The frame of a small off-road carrier has two parallel rails. Design the member that ties them together near each end; one part should serve both places.

- The rails are 40 mm wide and 60 mm high, with 440 mm between their inner faces.
- The front member also carries a 5 kg oil cooler on top. Two M8 screws come up from below, 120 mm each side of the middle, and are tightened fully.
- Rough ground gives 3 g, so the cooler presses with 150 N.
- Behind the front member, and welded to it, a 15 mm plate also spans the rails. It is 38 mm high over the 50 mm next to each rail and higher between. In hard braking the axle loads its middle with up to 10 kN, up or down.
- When the machine is dragged out by one corner, up to 2.5 kN acts along the member.
- It works outdoors in rain and mud.
- 60 are needed a year.

The axle's load is the largest. If the ends rest freely on the rails, each carries 5 kN, which bends plate and member together with 250 N m where the plate is lowest. A 40 x 40 x 2 mm box then sees about 35 MPa; the pull along it adds about 10 and the cooler 3. I choose that section because it is a stock size in S235 and closed, so it resists twist. It also leaves 10 mm of rail above and below for the weld.

The member is sawn square at 440 mm and welded between the rails. Two holes of 14.2 mm run right through it from top to bottom, 100 mm from each end. They take 14 mm sleeves, so that the cooler's M8 screws can be tightened without crushing the 2 mm walls. The rear member gets the same holes, where they vent the closed tube. That keeps one part and one drilling jig.

The model, in build123d:

```python
"""Cross member. It is drawn on end: its length runs along z from one rail's inner face, and its top faces +y."""

from build123d import *

RAIL = (40, 60, 3)
RAIL_X = 240
RAIL_IN = RAIL_X - RAIL[0] / 2
SQUARE = (40, 40, 2)
COOLER_BOLT = 120
UP = (0, 0, 1)
RIGHT = (1, 0, 0)
FORE = (0, 1, 0)
ON_BASE = (Align.CENTER, Align.CENTER, Align.MIN)
CRUSH = {5: 8, 6: 12, 8: 14}  # where a screw crosses a hollow section, a sleeve of this diameter keeps the walls apart
CRUSH_HOLE = {d: round(outside + 0.2, 1) for d, outside in CRUSH.items()}


def at(x, y, z, way=UP, along=None):
    """A place whose z axis points the given way."""
    along = along or (RIGHT if abs(way[0]) < 0.9 else FORE)
    return Location(Plane((x, y, z), x_dir=along, z_dir=way))


def rods(d, length, *places, mode=Mode.ADD):
    """Round bosses that rise from the places."""
    with Locations(*places):
        Cylinder(d / 2, length, align=ON_BASE, mode=mode)


def holes(d, depth, *places):
    """Holes that sink from the places."""
    rods(d, depth, *(p * Pos(0, 0, -depth) for p in places), mode=Mode.SUBTRACT)


def cross_holes(d, way, *heights):
    """Holes right across a bar that stands along z."""
    holes(d, 100, *(at(0, 0, z, way) * Pos(0, 0, 50) for z in heights))


def box_section(w, h, wall):
    with BuildSketch() as sketch:
        RectangleRounded(w, h, 2 * wall)
        RectangleRounded(w - 2 * wall, h - 2 * wall, wall, mode=Mode.SUBTRACT)
    return sketch.sketch


with BuildPart() as member:
    extrude(box_section(*SQUARE), amount=2 * RAIL_IN)
    cross_holes(CRUSH_HOLE[8], FORE, RAIL_IN - COOLER_BOLT, RAIL_IN + COOLER_BOLT)  # the front one carries the cooler, the rear one vents

result = member.part
```
